- Removable rear panel of a refrigerated incubator shaker. It guards the machinery bay, lets cooling air through and carries the condenser fan.
- Datum in mm: x from the centre plane, y = 0 on the cabinet's rear face (outward is negative), z up from the bench.
- The cabinet is 550 mm wide and reaches z = 546. Its sides start at z = 38. The base's floor, top at z = 18.8, lies between them.
- M4 nuts in the cabinet: z = 536 at x = ±75, ±225; x = ±267 at z = 47, 264, 481.
- Fan: 51 mm deep, 0.85 kg, centred on x = 100, z = 141.5, with M4 screws 81 mm above and below. The same screws hold a wire guard outside. The condenser's shroud behind it begins at y = 3.1.
- A drain hose leaves at x = 0, z = 246 through a bushing for a 25.4 mm hole.
- Mains parts lie behind: fingers must stay out, and the panel must be earthed.
- 400 pieces a year, indoors.

The fan is 51 mm deep and the shroud starts 3.1 mm inside the cabinet, so a flat panel has no room for it. I raise the middle into a pan 51 mm deep, which leaves 1.9 mm between fan and shroud. The pan's folded walls also stiffen 1.21 mm steel against the fan's weight of 8 N.

Air passes through staggered 3.9 mm holes at 7.5 mm pitch, which open 25% of the perforated area. On the pan's face that is roughly three times the fan's 143 mm opening. The holes are too small for a finger. They stop short of the bends, which would distort them, and the pan's four walls stay plain.

Thousands of equal holes suit a turret punch with standard tools. A laser would have to pierce and trace each one. Folding and powder coating follow. The earth stud's hole and the sheet around it are masked, because powder insulates.

Flanges on top and sides take the ten screws. A 9 mm lip below narrows the gap to the base. Both side flanges run down to z = 22, level with the lip. If they stopped at z = 38 like the cabinet's sides, a hole of about 19 x 19 mm would stay open at each lower corner, between the lip's end, the side flange and the base's upturned side, and a 12 mm test finger would pass. Seen from behind, only slits remain there: 3.6 mm beside the lip and 3.2 mm above the base's floor. A 4 mm hole in the pan's roof takes the earth stud. There are three spare 6.35 mm holes.

The model, in FreeCAD:

```python
"""Rear cover."""

import FreeCAD as App
import Part
from FreeCAD import Vector
import math

THIN_T = 1.21
HALF_W = 275
TOP = 546
SKIRT = 38
STUD_HOLE = 4
COVER_EARTH = (-110, -25)
COVER_HALF, COVER_Z, COVER_DEPTH = 251, (31, 506), 51
COVER_LIP = 9  # narrows the gap to the base
PERF_D, PERF_PITCH = 3.9, 7.5
PERF_ROW = PERF_PITCH * math.sqrt(3) / 2
SIDE_SCREW_X, SIDE_SCREW_Z, TOP_SCREW_X, TOP_SCREW_Z = 267, (47, 264, 481), (-225, -75, 75, 225), 536
COVER_SCREWS = [(x, TOP_SCREW_Z) for x in TOP_SCREW_X] + [(s * SIDE_SCREW_X, z) for s in (-1, 1) for z in SIDE_SCREW_Z]
REAR_FAN, REAR_FAN_OPENING, REAR_FAN_LUG = (100, 141.5), 143, 81
REAR_FAN_SCREWS = [(REAR_FAN[0], REAR_FAN[1] + s * REAR_FAN_LUG) for s in (-1, 1)]
SPARE_HOLES = [(56, 345), (198.5, 345), (202, 70)]
DRAIN_Z = 246
BUSH_HOLE = 25.4
SPARE_D = 6.35
COVER_HOLES = [(REAR_FAN, REAR_FAN_OPENING), ((0, DRAIN_Z), BUSH_HOLE), *[(p, 5) for p in COVER_SCREWS + REAR_FAN_SCREWS], *[(p, SPARE_D) for p in SPARE_HOLES]]


def at_x(x):
    return App.Placement(Vector(x, 0, 0), App.Rotation(Vector(1, 1, 1), 120))


def at_y(y):
    """Looks toward the rear."""
    return App.Placement(Vector(0, y, 0), App.Rotation(Vector(1, 0, 0), 90))


def at_z(z):
    return App.Placement(Vector(0, 0, z), App.Rotation())


def outline(*corners):
    """A face through square corners (u, v) or (u, v, radius)."""
    points = [Vector(c[0], c[1], 0) for c in corners]
    edges, starts, ends = [], [], []
    for i, corner in enumerate(corners):
        p = points[i]
        radius = corner[2] if len(corner) > 2 else 0
        back = (points[i - 1] - p).normalize()
        ahead = (points[(i + 1) % len(points)] - p).normalize()
        starts.append(p + back * radius)
        ends.append(p + ahead * radius)
    for i, corner in enumerate(corners):
        if len(corner) > 2:
            middle = points[i] + (starts[i] + ends[i] - points[i] * 2) * (1 - math.sqrt(0.5))
            edges.append(Part.Arc(starts[i], middle, ends[i]).toShape())
        edges.append(Part.LineSegment(ends[i], starts[(i + 1) % len(points)]).toShape())
    return Part.Face(Part.Wire(edges))


def beside(points, gap):
    """The line that runs gap to the left of points."""
    p = [Vector(u, v, 0) for u, v in points]
    along = [(b - a).normalize() for a, b in zip(p, p[1:])]
    left = [Vector(-d.y, d.x, 0) for d in along]
    moved = [q + (m + n) * (gap / (1 + m.dot(n))) for q, m, n in zip(p, left[:1] + left, left + left[-1:])]
    return [(q.x, q.y) for q in moved]


def bent(plane, points, width, t):
    """Sheet that is bent along points, lies to their left, and is width wide about plane."""
    p = [Vector(u, v, 0) for u, v in points]
    lefts = [(b - a).cross(c - b).z > 0 for a, b, c in zip(p, p[1:], p[2:])]
    other = beside(points, t)
    near = [points[0], *[(*q, 2 * t if left else t) for q, left in zip(points[1:], lefts)], points[-1]]
    far = [other[0], *[(*q, t if left else 2 * t) for q, left in zip(other[1:], lefts)], other[-1]]
    profile = outline(*near, *far[::-1]).translated(Vector(0, 0, -width / 2))
    return profile.extrude(Vector(0, 0, width)).transformed(plane.toMatrix())


def make_cover_pan():  # its four walls are left unperforated
    low, high = COVER_Z
    inner, face, bend = COVER_HALF - THIN_T, THIN_T - COVER_DEPTH, 2 * THIN_T
    sides = bent(at_z((low + high) / 2), [(HALF_W, 0), (inner, 0), (inner, face), (-inner, face), (-inner, 0), (-HALF_W, 0)], high - low - 2 * bend, THIN_T)
    ends = bent(at_x(0), [(0, low - COVER_LIP), (0, low + THIN_T), (face, low + THIN_T), (face, high - THIN_T), (0, high - THIN_T), (0, TOP)], 2 * (COVER_HALF - bend), THIN_T)
    flange = outline((-HALF_W, high + THIN_T), (HALF_W, high + THIN_T), (HALF_W, TOP, 3), (-HALF_W, TOP, 3))
    flange = flange.extrude(Vector(0, 0, THIN_T)).transformed(at_y(0).toMatrix())
    # ears take the side flanges down level with the lip, to keep fingers out at the lower corners
    ears = [Part.makeBox(HALF_W - COVER_HALF - THIN_T, THIN_T, SKIRT - low + COVER_LIP, Vector(x, -THIN_T, low - COVER_LIP)) for x in (-HALF_W, COVER_HALF + THIN_T)]
    pan = sides.multiFuse([ends, flange, *ears]).removeSplitter()
    stud_hole = Part.makeCylinder(STUD_HOLE / 2, 3 * THIN_T, Vector(*COVER_EARTH, high - 2 * THIN_T))
    return pan.cut(stud_hole).removeSplitter()


def perforations():
    """For the cover's face and each flange: its plane, its ends, and rows of (z, hole centres)."""
    low, high = COVER_Z
    fields = [(THIN_T - COVER_DEPTH, 3 - COVER_HALF, COVER_HALF - 3, low + 3, high - 3), (0, 1 - HALF_W, HALF_W - 1, high + 2, TOP - 1),
              (0, 1 - HALF_W, -COVER_HALF - 2, SKIRT + 1, high - 3), (0, COVER_HALF + 2, HALF_W - 1, SKIRT + 1, high - 3)]
    keep, count = PERF_D / 2 + 0.8, int(HALF_W / PERF_PITCH) + 1
    for y, x0, x1, z0, z1 in fields:
        rows = [(k * PERF_ROW, [(i + k % 2 / 2) * PERF_PITCH for i in range(-count, count)]) for k in range(int(TOP / PERF_ROW) + 1) if z0 < (k - 0.5) * PERF_ROW < z1 - PERF_ROW]
        yield at_y(y), x0, x1, [(z, [x for x in xs if x0 + keep < x < x1 - keep and all(math.dist((x, z), c) > d / 2 + keep + 0.8 for c, d in COVER_HOLES)]) for z, xs in rows]


def perforated_strip(x0, x1, z, xs):
    """One row of perforations, drawn in XY."""
    z0, z1 = z - PERF_ROW / 2, z + PERF_ROW / 2
    wires = [Part.makePolygon([Vector(x0, z0, 0), Vector(x1, z0, 0), Vector(x1, z1, 0), Vector(x0, z1, 0), Vector(x0, z0, 0)])]
    wires += [Part.Wire(Part.Circle(Vector(x, z, 0), Vector(0, 0, 1), PERF_D / 2).toShape()) for x in xs]
    return Part.makeFace(wires, "Part::FaceMakerBullseye").extrude(Vector(0, 0, THIN_T))


def make_rear_cover():
    pan, strips = make_cover_pan(), []
    drills = [Part.makeCylinder(d / 2, 3 * THIN_T, Vector(x, z, -THIN_T)) for (x, z), d in COVER_HOLES]
    for plane, x0, x1, rows in perforations():
        field = Part.makeBox(x1 - x0, len(rows) * PERF_ROW, THIN_T, Vector(x0, rows[0][0] - PERF_ROW / 2, 0))
        pan = pan.cut(field.transformed(plane.toMatrix()))
        for z, xs in rows:
            strip = perforated_strip(x0, x1, z, xs)
            cuts = [drill for drill in drills if drill.BoundBox.intersect(strip.BoundBox)]
            if cuts:
                strip = strip.cut(cuts).removeSplitter()
            strips += [solid.transformed(plane.toMatrix()) for solid in strip.Solids]
    return pan.multiFuse(strips)


result = make_rear_cover()
Part.show(result)
```
